Two of these, face to face, form the body of a hand-operated KF50 vacuum butterfly valve. We need 4,000 a year. Positions are from the joint face and the bore axis.

- Outer end: KF50 to ISO 2861, at most 37.5 mm from the joint, with 8 mm free behind the rim for a clamp.
- A 48.5 mm disc turns in the bore.
- A rubber seat, 61.8 mm outside and 20 mm wide, needs 10% squeeze. Its lips span 22.5 mm, with 30° inner flanks starting at 50 mm diameter.
- Stem bushes of 14 mm lie 31 to 41 mm out on both sides, with 15 x 2 mm rings at 36 mm. A 14 mm plug follows on one side, with its ring at 43.2 mm.
- A 32 mm bracket sits 43.5 mm out. Its 20.1 mm notch straddles both halves.
- Largest radius 55 mm. Bush load 266 N; 1 bar; -20 to 120 °C.

This is a wall between air and vacuum, so I want dense metal: 304, forged, then machined on every working face. Both halves are alike and share one die.

The pocket is 9 mm deep, so two halves leave 18 mm for the 20 mm seat. A groove to 11.5 mm, with a 30° flank, wedges the lips. A tapered entry from 65 mm leads the rubber in.

The notch sets the plate at 10 mm. For the 32 mm bracket to sit fully on the flat, the plate's radius must be at least 46.4 mm; I take 47.

Four M6 screws on an 82.5 mm circle join the halves. Their holes are 7 mm, closing to 6.1 mm for the last 2 mm at the joint, which aligns the halves without dowels.

Half-round 14 mm channels hold the bushes, with round-bottomed grooves for their rings. Behind the flange the neck drops to 54 mm for the clamp. The length is 33 mm.

The part in OpenSCAD (millimetres):

```openscad
// Body half.

$fn = 96;

KF_D = 75;
KF_RIM = 3;
KF_TAPER = 15;
KF_RECESS_D = 52.2;
KF_RECESS = 2.5;
HALF_L = 33;
BORE_D = 48;
PLATE_D = 94;
PLATE_T = 10;
STEP_D = 68;
STEP_H = 15;
STEP_FILLET = 1;
NECK_D = 54;
NECK_FILLET = 2;
NECK_TOP = HALF_L - KF_RIM - (KF_D - NECK_D) / 2 * tan(KF_TAPER);
FLAT_X = 43.5;
EDGE = 0.4;
SEAM = 0.2;
POCKET_H = 9;
POCKET_D = 62;
ENTRY_D = 65;
ENTRY_H = 2.6;
GROOVE_D = 54;
GROOVE_H = 11.5;
WEDGE = 30;
LAND_D = GROOVE_D - 2 * (GROOVE_H - POCKET_H) * tan(WEDGE);
CHANNEL_D = 14;
BOLT_CIRCLE = 82.5;
BOLT_ANGLES = [45, 135, 225, 315];
BOLT_HOLE_D = 7;
REGISTER_D = 6.1;
REGISTER_H = 2;
BUSH_L = 10;
RING_Z = 2.2;
TRAP_D = 15.6;
TRAP_R = 2;
PLUG_X = POCKET_D / 2 + BUSH_L;
TRAPS_X = [PLUG_X - BUSH_L / 2, BUSH_L / 2 - PLUG_X, -PLUG_X - RING_Z];

eps = 0.01;
ARC_STEPS = 10;

// Half section: [radius, z, fillet, chamfer]
SECTION = [
    [PLATE_D / 2, 0, 0, SEAM],                         // seam
    [PLATE_D / 2, PLATE_T, 0, EDGE],                   // rim
    [STEP_D / 2, PLATE_T, STEP_FILLET, 0],             // step foot
    [STEP_D / 2, STEP_H, EDGE, 0],                     // step
    [NECK_D / 2, STEP_H, NECK_FILLET, 0],              // neck
    [NECK_D / 2, NECK_TOP, NECK_FILLET, 0],
    [KF_D / 2, HALF_L - KF_RIM, 0, 0],                 // back
    [KF_D / 2, HALF_L, 0, EDGE],                       // face
    [KF_RECESS_D / 2, HALF_L, 0, SEAM],                // recess
    [KF_RECESS_D / 2, HALF_L - KF_RECESS, 0, 0],
    [BORE_D / 2, HALF_L - KF_RECESS, 0, SEAM],         // mouth
    [BORE_D / 2, POCKET_H, 0, SEAM],                   // bore
    [LAND_D / 2, POCKET_H, 0, SEAM],                   // land
    [GROOVE_D / 2, GROOVE_H, 0, 0],                    // groove
    [POCKET_D / 2, GROOVE_H, 0, 0],
    [POCKET_D / 2, ENTRY_H, 0, 0],                     // entry
    [ENTRY_D / 2, 0, 0, 0]
];

function unit(v) = v / norm(v);
function point(c) = [c[0], c[1]];

// Corner p with edges along u and v, rounded to radius r
function fillet(p, u, v, r) =
    let (
        half_angle = acos(u * v) / 2,
        centre = p + unit(u + v) * r / sin(half_angle),
        from = p + u * r / tan(half_angle) - centre,
        start = atan2(from[1], from[0]),
        sweep = -sign(u[0] * v[1] - u[1] * v[0]) * (180 - 2 * half_angle)
    )
    [for (i = [0 : ARC_STEPS])
        let (a = start + sweep * i / ARC_STEPS)
        centre + r * [cos(a), sin(a)]];

function corner(p, u, v, r, c) =
    r > 0 ? fillet(p, u, v, r)
    : c > 0 ? [p + c * u, p + c * v]
    : [p];

module section() {
    n = len(SECTION);
    polygon([
        for (i = [0 : n - 1])
            let (
                p = point(SECTION[i]),
                u = unit(point(SECTION[(i + n - 1) % n]) - p),
                v = unit(point(SECTION[(i + 1) % n]) - p)
            )
            for (q = corner(p, u, v, SECTION[i][2], SECTION[i][3])) q
    ]);
}

// Cross channel along x with its ring-shaped traps
module channel() {
    rotate([0, 90, 0])
        rotate_extrude()
            union() {
                translate([0, -PLATE_D / 2 - 1])
                    square([CHANNEL_D / 2, PLATE_D + 2]);
                for (x = TRAPS_X)
                    translate([TRAP_D / 2 - TRAP_R, x])
                        circle(TRAP_R, $fn = 48);
            }
}

module bolt_hole() {
    translate([0, 0, -eps])
        cylinder(d = REGISTER_D, h = PLATE_T + 2 * eps);
    translate([0, 0, REGISTER_H])
        cylinder(d = BOLT_HOLE_D, h = PLATE_T - REGISTER_H + eps);
}

module half() {
    difference() {
        rotate_extrude($fn = 192) section();
        channel();
        translate([FLAT_X, -PLATE_D / 2, -1])
            cube([PLATE_D, PLATE_D, HALF_L + 2]);
        for (a = BOLT_ANGLES)
            rotate([0, 0, a])
                translate([BOLT_CIRCLE / 2, 0, 0])
                    bolt_hole();
    }
}

half();
```
